- Joins a wind vane to the magnet that reports its heading.
- Datum: top of the upper bearing's inner ring, z = 0, up positive.
- Upper bearing: bore 4 mm, z = 0 to -4, inner ring 5.6 mm across, radial play 13 to 20 microns. It locates the rotor both ways.
- Lower bearing: bore 4 mm, z = -33 to -38. The plastic housing moves it by about 0.1 mm with heat.
- Vane: 5.1 mm socket from z = 3 to a roof at z = 21, with a flat 4.5 mm from the far side. An M3 set screw enters through the flat at z = 15. The vane must not turn or lift off.
- Magnet holder: M3 thread 8 mm deep, seating at z = -38.4. The magnet begins at z = -51, and its field must not be disturbed.
- Gust: 12 N sideways at z = 44. Damp air, -30 to 50 °C.
- Yearly need: 8,000.

Bending decides the diameter. The gust acts 46 mm above the upper bearing's centre, which gives 550 N·mm, or 88 MPa in a 4 mm journal. Even annealed 316 stainless yields at about 205 MPa. It also resists damp and hardly affects the magnet's field.

The 5 mm head is the bar's own diameter and rests on the bearing's inner ring. Below it, a ground 4.005 mm seat grips the upper bearing, whose wide play allows for that. The rest of the journal is 3.98 mm, so it slides in the lower bearing as the housing grows. There is no groove under the head, where bending is greatest.

A flat leaves 4.4 mm to turn with the vane. The set screw bears in a notch 0.5 mm deeper, whose shoulder sits 0.3 mm above the screw and stops the vane from lifting. The M3 stub is 6.5 mm long, with a thread relief so that the holder seats fully.

CAD program (CadQuery, mm):

```python
"""Shaft. The head rests on the upper bearing; no groove weakens the journal where the wind bends it."""

import cadquery as cq

UPPER_BEARING = (9, 4, 5.6)  # 684: outside, width, over the inner ring
LOWER_BEARING = (13, 5, 6.9)  # 624
SET_D = 3
BODY_H = 62
SPIGOT_H = 54
LOWER_STEP = 21
ARM_Z = 131  # the set screw's height above the housing's underside
SOCKET_TOP = 6
SHAFT_D = 4  # the bearings' bore
SEAT_D, SEAT_L = SHAFT_D + 0.005, UPPER_BEARING[1]  # k5, for the upper bearing, which locates the rotor
JOURNAL_D = SHAFT_D - 0.02  # it slides in the lower bearing as the housing warms and cools
TIP_D, TIP_L = 3.6, 0.6  # a cone leads it into the bearings
HEAD_D, FLAT_AF, FLAT_L, END_CHAMFER = 5, 4.4, 19, 0.3
SPOT_AF, SPOT_W = FLAT_AF - 0.5, 5  # the set screw bears in this notch and under its shoulder
SPOT_TOP = SOCKET_TOP - SET_D / 2 - 0.3  # below the head's end
STUB_D = 3
STUB_L = 6.5
RELIEF_D = 2.3
RELIEF_W = 1.3
END_PLAY = 0.4
LOWER_BEARING_Z = BODY_H + LOWER_STEP - LOWER_BEARING[1]
SHAFT_Z = BODY_H + SPIGOT_H
HEAD_L, JOURNAL_L = ARM_Z + SOCKET_TOP - SHAFT_Z, SHAFT_Z - LOWER_BEARING_Z + END_PLAY

profile = [
    (0, HEAD_L),
    (HEAD_D / 2, HEAD_L),
    (HEAD_D / 2, 0),
    (SEAT_D / 2, 0),
    (SEAT_D / 2, -SEAT_L),
    (JOURNAL_D / 2, -SEAT_L),
    (JOURNAL_D / 2, -JOURNAL_L + TIP_L),
    (TIP_D / 2, -JOURNAL_L),
    (RELIEF_D / 2, -JOURNAL_L),
    (RELIEF_D / 2, -JOURNAL_L - RELIEF_W),
    (STUB_D / 2, -JOURNAL_L - RELIEF_W),
    (STUB_D / 2, -JOURNAL_L - STUB_L),
    (0, -JOURNAL_L - STUB_L),
]
shaft = (
    cq.Workplane("XZ")
    .polyline(profile)
    .close()
    .revolve(360, (0, 0, 0), (0, 1, 0))
    .faces("<Z or >Z")
    .edges()
    .chamfer(END_CHAMFER)
)

flat = cq.Workplane("XY", origin=(0, FLAT_AF, HEAD_L - FLAT_L)).box(
    HEAD_D, HEAD_D, FLAT_L, centered=(True, True, False)
)
spot = cq.Workplane("XY", origin=(0, SPOT_AF, HEAD_L - SPOT_TOP - SPOT_W)).box(
    HEAD_D, HEAD_D, SPOT_W, centered=(True, True, False)
)

result = shaft.cut(flat).cut(spot)
```
